This gear turns the left mop, and lifts it when the motor reverses.

Heights are above the floor, on the spindle's axis. An acetal pinion, 12 teeth, module 0.8, shift +0.3, drives it at 24 mm, a quarter as fast; the pinion's teeth lie between 35.7 and 41.3. A wheel beside it turns below 35.7. The gear runs on a steel sleeve of 7.99 mm that ends at 39.5, over a clutch whose top is at 35.9. The spindle, within 6 mm, passes through. Its cross pin, 2 x 14, rests at 44; through a shim of 9 mm that lies on it, a spring presses it down with 5 N, and about 8 N when raised.

Forward is anticlockwise from above: carry the pin round, with 0.2 N m, 0.5 at peak. In reverse the spindle stands still: raise the pin 8 mm within 110 degrees, hold it there with the motor off, and let it down when driven forward. The pin must be free to sink 1 mm below rest.

The housing's bore is 15.4 mm at 41.5 and narrows evenly to 14.8 at 69.5. 30,000 a year.

Turning and lifting share one moulding, because the ramps can stand on the gear's upper face and draw straight out of the mould. PA6 runs well against the acetal pinion.

The gear has 48 teeth over a width of 4.5 mm. On it stands a ring between radii of 4.9 and 7.5 mm, up to height 54, with two opposite slots for the pin. In reverse the pin climbs a ramp of 30 mm lead for about 80 degrees, then a crest of 16 mm lead up to 8 mm. On the crest 8 N turns the gear back with only 8 x 16 / 2π = 20 N mm, which the stopped gearbox should hold, yet the slope is steep enough for the pin to slide down again. Both are to be tested.

Forward, the pin meets upright faces, which are the backs of the ramps and so well supported: 0.5 N m at a radius of 5.9 mm, the middle of the pin's bearing on them, is 42 N on each. Fifteen spare degrees let the pin sink 1.25 mm, so the spring's force reaches the floor.

The part in CadQuery (millimetres):

```python
"""Left mop gear."""

import math
import cadquery as cq

DRAFT = 0.6  # degrees, on the end faces of the slots
SHIFT = 0.3
BACKLASH = 0.08
STAGES = [(0.5, 42), (0.6, 48), (0.8, 48)]  # module, teeth of the wheel
FIRST_PLANE = (3.1, 7.6)
MOP_FACE_Z = 44
MOP_LIFT, LIFT_LEAD, LIFT_TURN, LIFT_SPARE = 8, 30, 110, 15  # the spare degrees let the spring press the pad on the floor
CREST_LEAD = 16  # the ramps' last stretch: too steep for the pin to stick on, too flat to turn the stopped gearbox
CROSS_PIN_Z = 44
CROSS_PIN_D = 2
KEY_SLEEVE_D = 7.99
KEY_SLEEVE_Z = (25, 39.5)
CLUTCH_D = 12
CAM_RADII = (4.9, 7.5)
LEAN = math.tan(math.radians(DRAFT))


def polar(r, angle):
    return r * math.cos(math.radians(angle)), r * math.sin(math.radians(angle))


def turned(*profile):
    """A revolve of corners (r, z) about z."""
    return cq.Workplane("XZ").polyline(profile).close().revolve(360, (0, 0), (0, 1))


def gear_outline(module, teeth, shift):
    """Involute teeth at 20 degrees. A pinion or idler has a tooth on the x axis, a wheel (shift < 0) a gap."""
    alpha = math.radians(20)
    pitch = module * teeth / 2
    base, tip, root = pitch * math.cos(alpha), pitch + module * (1 + shift), pitch - module * (1.25 - shift)

    def half(r):
        a = math.acos(min(base / r, 1))
        at_pitch = (math.pi / 2 + 2 * shift * math.tan(alpha) - BACKLASH) / teeth
        return math.degrees(at_pitch + math.tan(alpha) - alpha - math.tan(a) + a)

    start = max(base, root)
    flank = (start, start + 0.45 * (tip - start), tip)
    sketch = cq.Workplane("XY")
    for k in range(teeth):
        mid = 360 / teeth * (k + (shift < 0) / 2)
        rise, fall = ([polar(r, mid + side * half(r)) for r in flank[::-side]] for side in (-1, 1))
        sketch = sketch.lineTo(*rise[0]) if k else sketch.moveTo(*rise[0])
        sketch = sketch.threePointArc(rise[1], rise[2]).lineTo(*fall[0]).threePointArc(fall[1], fall[2])
        if root < base:
            after = mid + 360 / teeth - half(start)
            sketch = sketch.lineTo(*polar(root, mid + half(start))).lineTo(*polar(root, after))
    return sketch.close()


CLUTCH_Z = (MOP_FACE_Z - FIRST_PLANE[1] - 8.5, MOP_FACE_Z - FIRST_PLANE[1] - 0.5)
MOP_HUB_Z = CLUTCH_Z[1] + 0.15


def make_mop_gear():
    """Forward, the two lugs drive the spindle's cross pin; in reverse the ramps lift it, and the stopped gearbox keeps it up."""
    low, top = MOP_FACE_Z - FIRST_PLANE[1], MOP_FACE_Z - FIRST_PLANE[0]
    inner, outer = CAM_RADII
    reach = CROSS_PIN_D / 2 + 0.03
    crown, first, last = CROSS_PIN_Z + MOP_LIFT + 2, -LIFT_SPARE - 17, LIFT_TURN + 17

    def sweep(lead, angle, lift, start):
        """The room over a helix on which the pin has that lift at that angle."""
        floor = CROSS_PIN_Z + lift - reach * math.hypot(1, lead / (2 * math.pi * inner))
        r0, r1, z1 = inner - lead / 25, outer + lead / 25, crown + lead / 25
        rails = []
        for k in range(13):
            a = start + (last + lead / 10 - start) * k / 12
            z0 = floor + lead * (a - angle) / 360
            corners = [(r0, z0), (r1, z0), (r1, z1), (r0, z1)]
            rails.append(cq.Wire.makePolygon([cq.Vector(*polar(r, a), z) for r, z in corners], close=True))
        return cq.Workplane(obj=cq.Solid.makeLoft(rails))

    gear = gear_outline(*STAGES[2], -SHIFT).extrude(top - low).translate((0, 0, low))
    hub = cq.Workplane("XY", origin=(0, 0, MOP_HUB_Z)).circle((CLUTCH_D + 1) / 2).extrude(low - MOP_HUB_Z)
    # The ring cored out of the gear's face
    dish = cq.Workplane("XY", origin=(0, 0, low)).circle(31.5 / 2).circle((CLUTCH_D + 1) / 2).extrude(2.3)
    cam = turned((inner - 0.1, top), (outer, top), (outer - 0.2, crown), (inner + 0.1, crown))
    gear = gear.union(hub).cut(dish).union(cam)

    # Each slot: the room that the pin sweeps up the ramp and over its crest, open upward
    slot = sweep(LIFT_LEAD, 0, 0, first).union(sweep(CREST_LEAD, LIFT_TURN, MOP_LIFT, LIFT_TURN / 2))
    for turn, s, z in ((-LIFT_SPARE, -1, top - 1.8), (LIFT_TURN, 1, top - 11)):
        near = reach + LEAN * (z - top)
        end = (
            cq.Workplane("XY", origin=(0, 0, top))
            .moveTo(6, s * (near + 5) / 2)
            .rect(12, 5 - near)
            .extrude(crown + 3 - top, taper=DRAFT)
        )
        slot = slot.cut(end.rotate((0, 0, 0), (0, 0, 1), turn))
    slot = slot.cut(cq.Workplane("XY", origin=(0, 0, low)).circle(15).extrude(top + 0.3 - low))
    for turn in (90, 270):
        gear = gear.cut(slot.rotate((0, 0, 0), (0, 0, 1), turn))

    # The key sleeve's seat with a lead-in, and the hole through the web
    seat_r, seat_end = (KEY_SLEEVE_D + 0.15) / 2, KEY_SLEEVE_Z[1] + 0.1
    bore = turned(
        (0, MOP_HUB_Z),
        (seat_r + 0.3, MOP_HUB_Z),
        (seat_r, MOP_HUB_Z + 0.3),
        (seat_r, seat_end),
        (6.4 / 2, seat_end),
        (6.4 / 2, top),
        (0, top),
    )
    return gear.cut(bore)


result = make_mop_gear()
```
